Spring cylinders on a robot arm end in eyes that swing on fixed pins, and this part closes each pin's outer end. The pin has an M12 thread in its end face. A roller bearing, 45 × 75 × 40 mm, stands 0.5 mm proud of that face; its inner ring is about 55 mm across on the outside. The eye round it is 45 mm thick, so it stands 2.5 mm further out than the bearing. The inner ring must be clamped, the eye must swing freely, and it must not come off if its bearing works loose, because the springs pull with up to 15 kN. 1,200 a year.

Two jobs call for two diameters. A 55 mm land, 4 mm high, presses on the inner ring alone and stays clear of the seals and the outer ring. Because the ring stands 0.5 mm proud, the M12 screw clamps the ring and not the end of the pin.

Behind the land, a disc of 88 mm and 6 mm thick overlaps the eye's 75 mm bore by 6.5 mm all round. The land holds it 4 − 2.5 = 1.5 mm off the eye's face, so nothing rubs in normal use, but an eye that slides off its bearing is caught.

It is turned from C45 bar in one piece, with a 13.5 mm hole, and blackened. A loose spacer and a flat disc would do the same work, but the spacer could be left out at assembly.

CAD program (CadQuery, mm):

```python
"""Pin washer."""

import cadquery as cq

CLEAR = {3: 3.4, 4: 4.5, 5: 5.5, 6: 6.6, 8: 9, 10: 11, 12: 13.5, 16: 17.5, 20: 22}
EYE_KEEPER = 88

spigot, spigot_height = 55, 4
height = 10
edge = 0.5  # the chamfer on every outer corner

washer = (
    cq.Workplane("XY")
    .circle(spigot / 2)
    .extrude(spigot_height)
    .faces(">Z")
    .workplane()
    .circle(EYE_KEEPER / 2)
    .extrude(height - spigot_height)
    .faces(">Z")
    .workplane()
    .hole(CLEAR[12])
)

# every rim but the inner corner between spigot and flange
result = (
    washer.edges("%CIRCLE")
    .filter(lambda e: e.radius() > spigot / 2 + 1 or abs(e.Center().z - spigot_height) > 1)
    .chamfer(edge)
)
```
